A conveyor's end wheel turns in two bearings, one on each side, and this part holds one of them; with two wheels a machine, 120 are needed a year. It bolts to the outside of a flat steel plate, which has a 34 mm hole round the shaft and three M6 threads: from the wheel's axis, two lie 32 mm toward the machine and 24 above and below, and one lies 30 mm toward the conveyor's end, level with the axis. The bearing is a sealed 6004 (20 × 42 × 12), starting at the plate's outer face; the shaft ends flush with it. When the chain jams, the bearing is pulled toward the machine with 1,260 N. The neighbouring conveyor's transfer plate is fastened to the end face, 45 mm from the axis, by two M8 screws 15 mm above and below it. Dust must stay out.

The bearing goes into a seat that opens toward the plate and is shut on the outside. The plate keeps it in, and nobody can touch the turning shaft end.

The block is 90 × 76 × 19 mm, milled from 6061 plate in two set-ups and anodised black. The depth adds up as 12 for the bearing, 3 of free room for the inner ring and a 4 mm floor. The free room is 34 mm across, which leaves a shoulder for the outer ring only. The seat is bored 0.01 mm under 42, so the ring cannot creep. A 6004 bears about 5 kN at rest, four times the jam load.

The transfer screws get M8 threads 14 mm deep in the middle of the end face's thickness. The two corners there are rounded to 16 mm, which still leaves a flat 44 mm high for the plate.

The model, in CadQuery:

```python
"""End housing. The origin is on the wheel's axis, in the plate's outer face; x points toward the machine, y is vertical, and the block lies below z = 0."""

import cadquery as cq

PITCH = {4: 0.7, 5: 0.8, 6: 1, 8: 1.25, 10: 1.5, 12: 1.75}
CLEAR = {4: 4.5, 5: 5.5, 6: 6.6, 8: 9, 10: 11, 12: 13.5}
BEARINGS = {6001: (12, 17.1, 28, 8), 6004: (20, 27, 42, 12), 6204: (20, 28.6, 47, 14)}  # bore, inner ring, outside, width
LEAD_IN = 0.5
TIGHT = 0.01  # bearing seats: k5 to m5 on shafts, M6 in housings
HOUSING_L, HOUSING_H, HOUSING_T = 90, 76, 19
HOUSING_SCREWS, NOSE_SCREW_Z = [(32, -24), (32, 24), (-30, 0)], (-15, 15)


def tapped(d, depth):
    """Blind threads, with the core hole three pitches deeper."""
    r, deep = (d - PITCH[d]) / 2, depth + 3 * PITCH[d]
    return (
        cq.Workplane("XZ")
        .polyline([(0, 0), (d / 2, 0), (d / 2, -depth), (r, -depth), (r, -deep), (0, -deep - 0.6 * r)])
        .close()
        .revolve(360, (0, 0), (0, 1))
    )


_, _, outside, width = BEARINGS[6004]

housing = (
    cq.Workplane("XY")
    .rect(HOUSING_L, HOUSING_H)
    .extrude(-HOUSING_T)
    .edges("|Z and <X")
    .fillet(16)
    .edges("|Z and >X")
    .fillet(3)
)

# A bored seat with its lead-in.
housing = (
    housing.faces(">Z")
    .workplane(origin=(0, 0, 0))
    .circle((outside - TIGHT) / 2)
    .cutBlind(-width)
    .faces(">Z")
    .edges(cq.selectors.RadiusNthSelector(-1))
    .chamfer(LEAD_IN)
)

housing = (
    housing.faces(">Z")
    .workplane(origin=(0, 0, 0))
    .circle(34 / 2)
    .cutBlind(-(width + 3))
    .faces(">Z")
    .workplane(origin=(0, 0, 0))
    .pushPoints(HOUSING_SCREWS)
    .hole(CLEAR[6])
)

nose_screw = tapped(8, 14).rotate((0, 0, 0), (0, 1, 0), -90)
for z in NOSE_SCREW_Z:
    housing = housing.cut(nose_screw.translate((-HOUSING_L / 2, z, -HOUSING_T / 2)))  # for the line's transfer plate

result = housing
```
